Closes the cable gland of a power connector and carries its cable clamp. Datum: the handle's rear end, on the axis.
- Handle: internal thread 58 x 2, 13 deep; outside 65.2. Its end has 20 notches on radius 30.3 for a 2.5 x 8 lock screw.
- Washer, 55 outside and 37 inside: to be pressed to 14 inside the end.
- Two jaws, 70.6 wide, shut to 6 either side of the axis, from 15.5 to 41.5 behind the end. Two M5 screws cross them 27 behind the end, 28 either side of the axis.
- Each jaw has a dovetail tongue, 17 to 20 from the axis, 14.4 wide at 7.4 behind the end and 8.6 wide at 17.5.
- Five 11 mm cables pass through; their pull is 300 N.
- 5,000 a year, outdoors.

One piece has to squeeze, guide and pull, so I choose glass-filled PA6 for stiffness and mould it across its axis, with slides for the bore.

The thread is 11 mm long, five and a half turns. A skirt in front of it reaches the washer, and a 63 mm flange meets the handle's end beside the thread and slopes to 0.2 mm from it at the rim. A small boss on the flange holds the lock screw, whose point enters a notch.

Two posts, 12 mm thick, stand between the jaws, so the jaws shut on solid stops and not on the cables alone. The M5 screws pass through 5.6 mm holes in them. I core the posts from both sides to a 2.6 mm web to keep the walls even. Half the pull, 150 N, on the web's 38 mm² is only 4 MPa, without counting the rims.

Slanted guides hold the jaws' dovetails, and the rear opening narrows to 33.6 mm, still clear of the gathering cables.

The model, in build123d:

```python
"""Clamp nut. Z points forward along the axis, into the handle, whose rear end is at REAR_Z and not at 0; the jaws shut along X."""

from functools import cache
from math import cos, radians, sin
from build123d import *

REAR_Z = -229
NUT_THREAD_D = 58
NUT_THREAD_Z = -218
WASHER_Z = -215
NUT_R, NUT_Z, POST_X, JAW_X, JAW_Y = 31.5, -236, 6, 20, 35.3
JAW_FRONT, JAW_CORNER, JAW_BACK = -244.5, -263.5, -270.5
SADDLE_FLARE = 2.5
POST_Y = 15
CLAMP_Y = 28
CLAMP_Z = -256
CLAMP_HOLE_D = 5.6
LOCK_R, LOCK_ANGLE, LOCK_SEAT = 30.3, -54, -235.2
LOCK_D = 2.5
LOCK_PILOT_D = 2.15


def outline(points):
    """A polygon; a corner with a third number is rounded to that radius."""
    with BuildSketch() as sketch:
        Polygon(*[p[:2] for p in points], align=None)
        for p in points:
            if len(p) > 2:
                fillet(sketch.vertices().sort_by_distance((*p[:2], 0))[0], p[2])
    return sketch.sketch


def turned(profile, arc=360):
    """A profile of (radius, z) revolved about Z, evenly to both sides of X."""
    with BuildPart() as solid:
        with BuildSketch(Plane.XZ.rotated((0, 0, -(arc % 360) / 2))):
            add(outline(profile))
        revolve(axis=Axis.Z, revolution_arc=arc)
    return solid.part


def rod(d, start, end, d_end=None):
    return turned([(0, start), (d / 2, start), ((d_end or d) / 2, end), (0, end)])


def across(z, y=0):
    """Turns Z into X, at that height."""
    return Pos(0, y, z) * Rot(0, 90, 0)


def polar(r, angle, z=0):
    return Vector(r * cos(radians(angle)), r * sin(radians(angle)), z)


@cache
def make_clamp_nut():
    r, throat = NUT_THREAD_D / 2, JAW_X - 3.2
    with BuildPart() as nut:
        add(turned([(0, WASHER_Z), (r - 1.6, WASHER_Z), (r - 1.6, NUT_THREAD_Z + 0.6), (r, NUT_THREAD_Z - 1), (r, REAR_Z), (NUT_R, REAR_Z - 0.2), (NUT_R, NUT_Z + 1, 0.8), (throat, NUT_Z), (0, NUT_Z)]))
        with BuildSketch(Plane.YZ):  # posts between the jaws
            add(outline([(POST_Y, NUT_Z + 2), (POST_Y, JAW_BACK, SADDLE_FLARE), (JAW_Y, JAW_CORNER), (JAW_Y, REAR_Z - 3), (29, REAR_Z - 3)]))
            mirror(about=Plane.YZ)
        extrude(amount=POST_X, both=True, taper=1)
        with BuildPart(mode=Mode.SUBTRACT):  # cored to a web
            with BuildSketch(Plane.YZ.offset(POST_X)):
                add(outline([(POST_Y + 3, NUT_Z), (POST_Y + 3, JAW_BACK + 3.5), (30.5, JAW_CORNER + 0.5), (30.5, CLAMP_Z - 5), (23, CLAMP_Z - 5), (23, CLAMP_Z + 5), (JAW_Y - 2.5, CLAMP_Z + 5), (JAW_Y - 2.5, NUT_Z)]))
                mirror(about=Plane.YZ)
            extrude(amount=1.3 - POST_X, dir=(1, 0, 0), taper=1)
            mirror(about=Plane.YZ)
        with BuildPart():  # guides for the jaws' dovetails
            with BuildSketch(Plane.YZ.offset(throat + 0.4)):
                add(outline([(8.3, NUT_Z + 2), (5.3, JAW_FRONT + 0.3), (11.5, JAW_FRONT + 0.3), (14.5, NUT_Z + 2)]))
                mirror(about=Plane.YZ)
            extrude(amount=NUT_R - throat, dir=(1, 0, 0), taper=0.7)
            add(rod(2 * NUT_R - 1.8, REAR_Z, JAW_BACK), mode=Mode.INTERSECT)
            mirror(about=Plane.YZ)
        add(turned([(0, WASHER_Z), (r - 3.3, WASHER_Z), (r - 3.5, NUT_Z + 3), (throat + 0.1, NUT_Z + 3), (throat, NUT_Z), (0, NUT_Z)]), mode=Mode.SUBTRACT)
        with Locations(*[across(CLAMP_Z, y) for y in (CLAMP_Y, -CLAMP_Y)]):
            Hole(CLAMP_HOLE_D / 2)
        with BuildSketch(Plane.XY.offset(LOCK_SEAT)):  # boss for the lock screw
            with Locations(polar(LOCK_R, LOCK_ANGLE) - (2, 0)):
                SlotCenterToCenter(4, 2 * LOCK_D + 0.2)
            Circle(r - 3, mode=Mode.SUBTRACT)
        extrude(amount=REAR_Z - 0.2 - LOCK_SEAT)
        with Locations(polar(LOCK_R, LOCK_ANGLE)):
            add(rod(LOCK_PILOT_D + 0.1, NUT_Z, REAR_Z, LOCK_PILOT_D - 0.05), mode=Mode.SUBTRACT)
    return nut.part


result = make_clamp_nut()
```
